A cave rover is dragged out by its cable when stuck. This part ends the cable's strength member. Datum: its own axis and its foot; the cable leaves upward.

- Cable: 10 mm over its sleeve. Inside run an aramid braid and a 7 mm lead, which goes on through the foot. Only the braid may take pull; its strands can be combed out at the end.
- Pull: 300 N.
- A lug of 304 stainless sheet, 3.4 mm thick, is welded along its side over the first 14 mm. The lug is cut to suit the outside, up to 16 mm diameter. It hangs on a bolt whose centre lies 11 mm beside the axis and 6 mm below the foot.
- The cable flexes at the mouth all day, in wet grit.
- Length up to 40 mm; five a year.

The pull has to pass from braid to lug without touching the lead. A potted cone does that: the bore narrows from 11 mm at the foot to 8.2 mm over 16 mm, so pulling wedges the resin tighter. The 7 mm lead passes through the 8.2 mm throat.

Above the throat a 10.2 mm socket takes in the sleeve. The bolt lies 11 mm off the axis and 38 mm below the mouth, so under load the ferrule hangs askew by atan(11/38) = 16°. The mouth is therefore flared by 16° with a 20 mm radius, and the cable leans on a curve instead of an edge.

It is turned from 304 bar, which resists wet grit and welds to the lug. At 13 mm outside and 32 mm long, the wall is still 1 mm at the cone's wide end. Welding and painting come before potting, since the heat would ruin resin and braid.

The part in FreeCAD (millimetres):

```python
"""Tether ferrule. The sleeve ends in its flared socket; the aramid braid is spread in its cone and potted there, so that the lead takes no pull."""

from math import cos, radians, sin, tan
import FreeCAD as App
import Part
from FreeCAD import Vector

tether_d = 10
ferrule_d, ferrule_l = 13, 32               # thicker than the sleeve that it takes in
cone_d, cone_l, throat_d, throat_l, flare_r, flare_angle = 11, 16, 8.2, 1, 21, 16
bend_r, rim_r = flare_r - 1, 0.4

socket_r, flare_l = tether_d / 2 + 0.1, flare_r * sin(radians(flare_angle))
bend_z = ferrule_l - flare_l + (flare_r - bend_r) * tan(radians(flare_angle / 2))


def bend_point(angle):
    """The point of the socket's flare where it has turned by angle."""
    a = radians(angle)
    return Vector(socket_r + bend_r * (1 - cos(a)), 0, bend_z + bend_r * sin(a))


ferrule_cone = [Vector(cone_d / 2, 0, 0), Vector(throat_d / 2, 0, cone_l), Vector(throat_d / 2, 0, cone_l + throat_l)]
ferrule_mouth = Vector(socket_r + flare_r * (1 - cos(radians(flare_angle))), 0, ferrule_l)
rim_start = Vector(ferrule_d / 2 - rim_r, 0, ferrule_l)
rim_middle = Vector(ferrule_d / 2 - rim_r * (1 - cos(radians(45))), 0, ferrule_l - rim_r * (1 - sin(radians(45))))
rim_end = Vector(ferrule_d / 2, 0, ferrule_l - rim_r)

section = Part.makePolygon([*ferrule_cone, Vector(socket_r, 0, cone_l + throat_l), bend_point(0)]).Edges
section.append(Part.Arc(bend_point(0), bend_point(flare_angle / 2), bend_point(flare_angle)).toShape())
section += Part.makePolygon([bend_point(flare_angle), ferrule_mouth, rim_start]).Edges
section.append(Part.Arc(rim_start, rim_middle, rim_end).toShape())
section += Part.makePolygon([rim_end, Vector(ferrule_d / 2, 0, 0), ferrule_cone[0]]).Edges

result = Part.Face(Part.Wire(section)).revolve(Vector(0, 0, 0), Vector(0, 0, 1), 360)
Part.show(result)
```
